Between the two large wheels of each track, the belt's lower run needs a small wheel to carry it. The toy robot weighs 4 N, may stand with this wheel on a ridge, and is dropped from 850 mm.

Measure from the axis of its fixed steel pin, with depths inward from the track's outer face. The pin is 3 mm thick; its head, 5.5 across and 1.2 high, has its underside at depth 3.75. The side frame's face is at depth 9.4. The belt's inside lies 9.5 mm below the axis, and its lugs begin at depth 11.5. The lugs of the returning run pass 15 mm above the axis. An ABS cap hides the pin: plug 8.3 across and 2.3 long, flange 9.6 across and seated at depth 0.

It turns at about 150 rpm in floor dust, greased. Quantity: 200,000 a year.

Belt and pin fix the tread at 9.5 mm radius. The frame fixes the width: 9.2 mm leaves 0.2 to its face and stays well clear of the lugs, so the tread needs no groove. That lets me mould the wheel in ABS without a slide. The cavity forms tread and face, the core forms back and bore, and the draft takes the tread from 9.5 at the back to about 9.36 at the front.

The hub has a pocket 8.4 across and 3.9 deep. The pin's head lies at its bottom with 0.15 mm to spare, and the cap is cemented in above it. The bore is 3.2 mm on a land about 3 mm long and widens slightly behind, so the core comes out freely and only the land needs to be accurate.

A 1.8 mm disc, set back 2.5 from the face, carries the rim. The wheel on its pin belongs in the drop test.

CAD program (build123d, mm):

```python
"""Road wheel. z runs along the pin's axis, outward from the track's outer face, so depths are negative."""

import math
from build123d import *

DRAFT = 0.6
SLOPE = math.tan(math.radians(DRAFT))
WALL = 1.6
WHEEL_RECESS = 2.5
ROAD_R, ROAD_W = 9.5, 9.2
HUB_R, HUB_BORE = 5.7, 8.4
HUB_DEPTH = 3.9
HUB_SEAT = 3.2
RUN_FIT = 0.2
ROAD_PIN_D = 3


def figure(points, radii=None):
    """A polygon; radii: {corner's index: radius}."""
    with BuildSketch() as sketch:
        Polygon(*points, align=None)
        for k, r in (radii or {}).items():
            fillet(sketch.vertices().sort_by_distance((*points[k], 0))[0], r)
    return sketch.sketch


def turned(points, radii=None, mode=Mode.ADD):
    """Revolves a profile of (r, z) about z."""
    revolve(Plane.XZ * figure(points, radii), Axis.Z, mode=mode)


def wheel_face(rim_r, bore, hub_end, back_bore=None):
    """The dished face and hub that all wheels have, out to the rim. The bore has its size along the seat and widens behind it, or else tapers to back_bore."""
    floor, web, land = -WHEEL_RECESS - 1.8, -HUB_DEPTH - WALL, -HUB_DEPTH - HUB_SEAT
    mouth, hub = (back_bore / 2, back_bore / 2 + 1.4) if back_bore else (bore / 2 + 0.02 + 1.5 * SLOPE * (land - hub_end), bore / 2 + 1.5)
    seat = [] if back_bore else [(bore / 2, land), (bore / 2 + 0.02, land - 0.4)]
    turned([(mouth, hub_end + 0.3), (mouth + 0.3, hub_end), (hub, hub_end), (hub + 1.5 * SLOPE * (web - hub_end), web), (HUB_R - 0.6, web), (HUB_R, floor), (rim_r, floor), (rim_r, -WHEEL_RECESS),
            (HUB_R + 0.2, -WHEEL_RECESS), (HUB_R, 0), (HUB_BORE / 2 + 0.3, 0), (HUB_BORE / 2, -0.3), (HUB_BORE / 2, 1 - HUB_DEPTH), (HUB_BORE / 2 - 0.3, -HUB_DEPTH),
            (bore / 2 + 0.3, -HUB_DEPTH), (bore / 2, -HUB_DEPTH - 0.3), *seat], {9: 0.6})


with BuildPart() as wheel:
    turned([(ROAD_R - 1.5 * SLOPE * ROAD_W, 0), (ROAD_R, -ROAD_W), (ROAD_R - WALL, -ROAD_W), (ROAD_R - 2, -WHEEL_RECESS), (ROAD_R - 1.8, 0)], {0: 0.8, 4: 0.5})
    wheel_face(ROAD_R - 1.5, ROAD_PIN_D + RUN_FIT, -ROAD_W)

result = wheel.part
```
